This outer shell of a toy elephant's right rear leg hides a gear motor and a wheel. Measure x rearward from the hip axis, y from the toy's middle, z from the floor.

The hip's hub, at z 69, ends at y 41 with a pilot for a 2.3 mm screw; a child may pull outward with 90 N. The wheel's 2 mm axle, at x 9, z 9, ends at y 43.2, the wheel's hub at y 39.6. The tyre is 18 mm across and 4.6 wide, centred at y 34.7. Outward of it the wheel carries a bevel gear, 12.4 mm across and reaching to y 39.6, which a pinion 8.7 mm across on the motor's shaft drives.

From x 9, y 42, z 9 the motor's axis rises, leaning 7° rearward. Its front face is 13 mm up. The body is 24 long, 12 across y and 10 the other way. It goes in from the inner side, which another shell closes. Two 2 mm screws hold that shell, at x 1.7, z 19.9 and at x -3, z 51; their bosses meet this shell's at y 36.

Stay outside y 30 above z 64, and within y 60. 100,000 a year.

Motor, axle and wheel all have to be laid in from one side, so this shell is their nest. It is moulded in ABS with a 1.7 mm wall and a groove along the seam.

Three ribs, 1.1 mm thick, cradle the motor. The lowest meets its front face and a fourth rib stops its back, with 0.06 mm of play in length at the floor of the nest. 

The axle's end sits 3.4 mm deep in a boss that stops 0.2 mm short of the wheel's hub. A slot in the sole clears the tyre by at least 0.5 mm, and round it a floor 1.4 mm thick closes the foot. Behind the tyre the slot leaves about 2 mm of heel at the sole. A heel 2 mm shorter would leave only about 0.1 mm, too thin for ABS to fill. The inner shell's designer is asked to bring its heel 2 mm further back to match, which leaves 1.2 mm where that shell curves in beside the tyre.

The hub's screw is sunk in a well with a 1.5 mm floor. At 90 N its 4.4 mm head shears 90/(π × 4.4 × 1.5) = 4.3 MPa. Two pilot bosses take the inner shell's screws, so only the hub's screw shows outside.

The model, in build123d:

```python
"""Rear leg outer right. X runs rearward from a point 54 mm ahead of the hip axis, which lies at HIP_X; Y runs from the toy's middle and Z from the floor."""

import math
from functools import cache
from itertools import accumulate
from typing import Callable, NamedTuple
from build123d import *

def sin(degrees):
    return math.sin(math.radians(degrees))


def cos(degrees):
    return math.cos(math.radians(degrees))


Y = Vector(0, 1, 0)
HANDS = LEFT, RIGHT = -1, 1  # the elephant looks toward -X; these are the signs of Y
REAR_LEG_ROWS = (
    (86, 53, 53, 28, 28, 28, 2),
    (86, 47, 59, 38.5, 28, 24, 2.3),
    (81, 37.5, 66.5, 46, 28, 22, 2.4),
    (69, 32.5, 71.5, 52, 33.5, 24, 2.3),
    (57, 34.5, 72, 54, 33, 25, 2.4),
    (47, 42.5, 75.5, 53.5, 34, 28, 2.6),
    (40, 52.5, 79, 52, 35, 30.5, 2.7),
    (34, 59, 77.5, 51.5, 35.5, 31, 2.7),
    (27, 51, 78.5, 52, 36, 30, 2.7),
    (19, 47.5, 77.5, 54.5, 36, 27, 2.6),
    (12, 49.5, 76.5, 52.5, 36, 27.5, 2.6),
    (7, 52, 74, 48, 36, 28.5, 2.6),  # the heel leaves about 2 mm behind the tyre's slot
    (2, 55, 72, 45, 36, 29.5, 2.6),
)
WALL = 1.7
LIP = 0.9
SEAM_GAP = 0.2
DRAFT = 0.7
PLAY = 0.2
SCREW_D = 2
HUB_SCREW_D = 2.3
WELL_FLOOR, BOSS_WALL, PILOT_DEEP, THROUGH = 1.5, 1.2, 15, 45
AXIS_Z = 69
HIP_X = 54
LEG_FLAT = 30
HUB_END = 41
PLATE_FROM = 64
REAR_SOLE = 7
REAR_SOLE_TILT = 7
REAR_LEG_SCREWS = ((55.7, 36, 19.9), (51, 36, 51))
CASTOR = Vector(-20, 44.5, 0)
WHEEL_D = 18
TYRE_WIDTH = 4.6
WHEEL = Vector(63, 34.7, WHEEL_D / 2)
AXLE_D, AXLE, AXLE_FROM, WHEEL_HUB = 2, 14, 29.2, (32, 39.6)
BEVEL_TEETH = (16, 24)
BEVEL_APEX_Y = 42
N20_TILT = 7
N20_FACE = 13
N20_LENGTH = 24
N20_SIZE = (12, 10)
MODULE = 0.5


def blend(rows, t):
    """The row at t, from 0 to 1, on the cubic B-spline that the rows control."""
    spans = len(rows) - 3
    k = min(max(int(t * spans), 0), spans - 1)
    near = list(rows[k:k + 4])
    for level in (1, 2, 3):
        for j in range(3, level - 1, -1):
            low, high = max(k + j - 3, 0), min(k + j + 1 - level, spans)
            near[j] = [a + (b - a) * (t * spans - low) / (high - low) for a, b in zip(near[j - 1], near[j])]
    return near[3]


def oval(turn, fullness):
    """Across and up on a unit section: fullness 2 is an ellipse, 3 is full."""
    c, s = math.cos(turn), math.sin(turn)
    r = (abs(c) ** fullness + abs(s) ** fullness) ** (-1 / fullness)
    return c * r, s * r


def leg_spot(row, turn):
    z, front, back, outer, seam, inner, fullness = row
    c, s = oval(turn, fullness)
    return (front + back) / 2 + c * (back - front) / 2, seam + s * (outer - seam if s > 0 else seam - inner), z


class Skin(NamedTuple):
    """A smooth body of two halves. spot places a point of a section; half 1 leaves its mould along pull, half -1 against it."""
    rows: tuple
    spot: Callable
    pull: tuple
    sections: int
    points: int
    tips: tuple = (0.008, 0.992)  # where the loft starts and ends
    wall: float = WALL


@cache
def net(skin, half, span=None):
    """Evenly spaced sections of one half, each a list of points with their outward normals."""
    start, end = span or skin.tips

    def at(row, turn):
        return Vector(skin.spot(row, turn))

    fine = [start + (end - start) * k / 200 for k in range(201)]
    rings = [[skin.spot(blend(skin.rows, t), k * math.pi / 2) for k in range(4)] for t in fine]
    run = [0, *accumulate(sum(map(math.dist, a, b)) for a, b in zip(rings, rings[1:]))]
    sections, step = [], 0.001
    for i in range(skin.sections):
        reach = run[-1] * i / (skin.sections - 1)
        k = min(sum(r <= reach for r in run) - 1, 199)
        t = fine[k] + (fine[k + 1] - fine[k]) * (reach - run[k]) / (run[k + 1] - run[k])
        before, row, after = (blend(skin.rows, t + d) for d in (-step, 0, step))
        turns = [half * math.pi * j / (skin.points - 1) for j in range(skin.points)]
        sections.append([(at(row, a), (at(after, a) - at(before, a)).cross(at(row, a + step) - at(row, a - step)).normalized()) for a in turns])
    outward = 1 if sections[skin.sections // 2][skin.points // 2][1].dot(Vector(skin.pull)) * half > 0 else -1
    return [[(point, normal * outward) for point, normal in section] for section in sections]


def curve(points):
    return Edge.make_spline(points, parameters=list(range(len(points))))


def outlines(skin, half, inset, past, span):
    """The points of each section, inset under the skin, with the rim drawn on past the seam. The first and last are flat."""
    pull, sections = Vector(skin.pull) * half, []
    for section in net(skin, half, span):
        sections.append([p - n * inset - pull * past * (1 - math.sin(math.pi * j / (skin.points - 1))) ** 2 for j, (p, n) in enumerate(section)])
    for end in (0, -1):
        first, last = sections[end][0], sections[end][-1]
        normal = (last - first).cross(pull).normalized()
        sections[end] = [p - normal * (p - first).dot(normal) for p in sections[end]]
    return sections


def half_body(skin, half, inset=0.0, past=-SEAM_GAP / 2, span=None):
    """One half of a skin as a solid; inset by the wall, it is the room inside."""
    return Solid.make_loft([Wire([curve(s), Edge.make_line(s[-1], s[0])]) for s in outlines(skin, half, inset, past, span)])


def whole_body(skin, inset=0.0):
    """Both halves of a skin as one solid."""
    pairs = zip(outlines(skin, 1, inset, 0, None), outlines(skin, -1, inset, 0, None))
    return Solid.make_loft([Wire([curve(a), curve([a[-1], *b[-2:0:-1], a[0]])]) for a, b in pairs])


def seam_band(skin, inset, low, high, span=None):
    """The seam's outline, inset, as a plate from low to high along the pull."""
    pull, sections = Vector(skin.pull), outlines(skin, 1, inset, 0, span)
    plate = Face.make_surface_from_curves(*(curve([s[end] + pull * low for s in sections]) for end in (0, -1)))
    return Solid.extrude(plate, pull * (high - low))


REAR_LEG = Skin(REAR_LEG_ROWS, leg_spot, (0, 1, 0), 34, 13, (0.008, 1))


def rod(at, way, length, d, draft=0.0):
    """A round boss or hole from at along way; with draft it widens as it goes."""
    plane = Plane(origin=at, z_dir=way)
    if draft:
        return Solid.make_cone(d / 2, d / 2 + length * math.tan(math.radians(draft)), length, plane)
    return Solid.make_cylinder(d / 2, length, plane)


def prism(plane, corners, length, draft=0.0, radius=0.0):
    """A polygon of the plane, drawn out along its normal (against it if length is negative); with draft it widens as it goes."""
    face = Face(Wire.make_polygon([plane.from_local_coords(corner) for corner in corners]))
    if radius:
        face = face.fillet_2d(radius, face.vertices())
    way = plane.z_dir * length
    if not draft:
        return Solid.extrude(face, way)
    return Solid.extrude_taper(face if face.normal_at().dot(way) > 0 else -face, way, -draft)


def box(u0, u1, v0, v1):
    return ((u0, v0), (u1, v0), (u1, v1), (u0, v1))


def side_plane(y, plane=Plane.XY):
    """The plane at y whose coordinates are x and z (those of another plane, if one is named). Its normal is -Y."""
    return Plane(plane.origin + plane.y_dir * y, x_dir=plane.x_dir, z_dir=-plane.y_dir)


def rib(corners, tip, root, plane=Plane.XY, draft=DRAFT):
    """A rib of that x, z outline from y = tip to y = root, where it is thicker."""
    return prism(side_plane(tip, plane), corners, tip - root, draft)


def well_boss(at, way, d=SCREW_D):
    """The tube round a screw's head. at is where it meets the part that it is screwed to, way points to the head."""
    return rod(at, way, THROUGH, 2.1 * d + 2 * BOSS_WALL, DRAFT)


def well(at, way, d=SCREW_D):
    at, way = Vector(at), Vector(way)
    return rod(at + way * WELL_FLOOR, way, THROUGH, 2.1 * d, DRAFT) + rod(at - way, way, WELL_FLOOR + 2, d + 0.3)


def pilot_boss(at, way, length=THROUGH):
    return rod(at, -Vector(way), length, 0.8 * SCREW_D + 2 * BOSS_WALL, DRAFT)


def pilot(at, way, length=PILOT_DEEP):
    return rod(Vector(at) + Vector(way), -Vector(way), length + 1, 0.8 * SCREW_D + 0.02, -0.55)


def shell(skin, half, lip, fittings=(), bores=(), fills=(), openings=(), hollow=None):
    """A moulded half shell. lip: "tongue", "groove" or None. fittings stand on the inside of the wall, and bores go through them down to it;
    fills stay solid; openings go through everything; hollow limits the room to that part of the length."""
    with BuildPart() as room:
        add(half_body(skin, half, skin.wall, 1.6, hollow))
        if fills:
            add(fills, mode=Mode.SUBTRACT)
    with BuildPart() as inside:
        add(fittings)
        if bores:
            add(bores, mode=Mode.SUBTRACT)
        add(whole_body(skin, skin.wall / 2), mode=Mode.INTERSECT)
    with BuildPart() as part:
        add(half_body(skin, half))
        if lip == "tongue":
            add(seam_band(skin, skin.wall - LIP, *sorted((-half, half * 0.4)), hollow and (hollow[0], hollow[1] - 0.03)))
        if lip == "groove":
            add(seam_band(skin, skin.wall - LIP - 0.1, *sorted((-half * 0.4, half * 1.1)), hollow and (hollow[0] - 0.01, hollow[1] - 0.02)), mode=Mode.SUBTRACT)
        add(room, mode=Mode.SUBTRACT)
        add(inside)
        add(openings, mode=Mode.SUBTRACT)
    return part.part


def hub_end(x):
    return Vector(x, HUB_END, AXIS_Z)


def sole(at, z, tilt=0, lift=0.0):
    """All below a sole, which sags a little to both sides of the seam for draft."""
    plane = Plane((at.X, 0, z + lift), x_dir=Y, z_dir=(cos(tilt), 0, sin(tilt))).offset(-30)
    seam = CASTOR.Y if at == CASTOR else REAR_LEG_ROWS[-1][4]
    sag = 20 * sin(1) * (1 if lift else -1)
    return prism(plane, ((seam - 20, -9), (seam + 20, -9), (seam + 20, sag), (seam, 0), (seam - 20, sag)), 60)


def leg_flat(y, bottom):
    return prism(side_plane(y), box(-40, 90, bottom, 95), 15)


def wheel_motor_plane(hand=RIGHT):
    """From the bevel gears' apex up the shin."""
    return Plane((WHEEL.X, hand * BEVEL_APEX_Y, WHEEL.Z), x_dir=(cos(N20_TILT), 0, -sin(N20_TILT)), z_dir=(sin(N20_TILT), 0, cos(N20_TILT)))


def motor_pocket():
    """The room of the N20 and its shaft, open toward the inner shell."""
    plane, (wide, flat) = wheel_motor_plane(), N20_SIZE
    return [rib(box(-flat / 2 - 0.05, flat / 2 + 0.05, N20_FACE - 0.03, N20_FACE + N20_LENGTH + 0.03), wide / 2, -wide, plane, 0.5),
            rib(box(-2.2, 2.2, N20_FACE - 3, N20_FACE + 1), 2.2, -wide, plane)]


def wheel_slot():
    """The opening in a rear sole for the tyre and its gear."""
    tyre = rod((WHEEL.X, WHEEL.Y - TYRE_WIDTH / 2 - 0.55, WHEEL.Z), Y, TYRE_WIDTH + 1.75, WHEEL_D + 1, DRAFT)
    gear = rod((WHEEL.X, WHEEL_HUB[1] + 0.15, WHEEL.Z), -Y, 3.5, MODULE * BEVEL_TEETH[1] + 2, DRAFT)
    return (tyre + gear) & prism(Plane.XY.offset(-1), box(40, 80, 20, 50), WHEEL.Z + 7)


def axle_seat(tip, way):
    at = Vector(WHEEL.X, tip, WHEEL.Z)
    return rod(at, way, 15, AXLE_D + 2.2, DRAFT)


def axle_bore(floor, way):
    return rod((WHEEL.X, floor, WHEEL.Z), way, 6, AXLE_D, 0.5)


@cache
def make_rear_leg_outer_right():
    plane = wheel_motor_plane()
    cradles = [rib(box(-16, 16, h, h + 1.1), -3.5, 16, plane) for h in (N20_FACE - 1.15, N20_FACE + 6, N20_FACE + 14)]
    back_stop = rib(box(-3, 3, N20_FACE + N20_LENGTH + 0.05, N20_FACE + N20_LENGTH + 1.15), 2, 16, plane)
    return shell(
        REAR_LEG, 1, "groove",
        fittings=[well_boss(hub_end(HIP_X), Y, HUB_SCREW_D), axle_seat(WHEEL_HUB[1] + PLAY, Y), *cradles, back_stop, *(pilot_boss(at, -Y) for at in REAR_LEG_SCREWS)],
        bores=[*motor_pocket(), *(pilot(at, -Y) for at in REAR_LEG_SCREWS)],
        fills=[sole(WHEEL, REAR_SOLE, REAR_SOLE_TILT, 1.4)],
        openings=[well(hub_end(HIP_X), Y, HUB_SCREW_D), leg_flat(LEG_FLAT, PLATE_FROM), sole(WHEEL, REAR_SOLE, REAR_SOLE_TILT), wheel_slot(), axle_bore(AXLE_FROM + AXLE + 0.1, -Y)])


result = make_rear_leg_outer_right()
```
